Each drive unit of a small rescue craft bolts to the end of a hollow plastic leg, and this part keeps the sea out of that joint. Take the leg's end face as the datum. It is flat out to 123 mm diameter, with an 80 mm opening in the middle. Six threaded inserts sit on a 100 mm circle, 60° apart. Their heads are 10 mm across and stand 1.6 mm proud. A flat metal flange, 130 mm across, is pulled down hard on those heads by M5 screws, so the gap left for you is 1.6 mm. The leg is moulded, not machined, and its face may be a few tenths out. The joint sees salt water, 1 m of depth and a leak test at 15 kPa. We need 1,000 a year.

The gap is fixed and the plastic face is uneven, so the seal has to be soft and thick rather than precise. I use closed-cell foam, 2.5 mm thick, which the flange squeezes to 1.6 mm. That is 36%, enough to follow a face that is a few tenths out. The insert heads carry the screw force, so nobody can crush it.

The ring is 122 mm outside and 82 mm inside, which keeps it on the flat and out of the opening. Six 10.2 mm holes clear the heads by 0.1 mm all round. Between hole and opening 3.9 mm of foam remains, and outside the hole 5.9 mm, so there is an unbroken ring of seal on both sides of every screw. A flat outline with plain holes comes off a steel-rule die in one stroke.

The model, in CadQuery:

```python
"""Bulkhead gasket."""

import cadquery as cq

LEG_FLAT_D = 126
RIDER_THREAD = 12
INSERT_SIZES = {3: (7, 4.5, 6, 7), 4: (9, 6, 8, 9), 5: (10, 7, 9.5, 11), RIDER_THREAD: (17, 14, 16, 7)}
LEG_OPENING, BULKHEAD_PCD = 80, 100
GASKET = 2.5

outside = LEG_FLAT_D - 4
inside = LEG_OPENING + 2
thread = 5

result = (
    cq.Workplane("XY")
    .circle(outside / 2)
    .circle(inside / 2)
    .polarArray(BULKHEAD_PCD / 2, 90, 360, 6)
    .circle(INSERT_SIZES[thread][0] / 2 + 0.1)
    .extrude(GASKET)
)
```
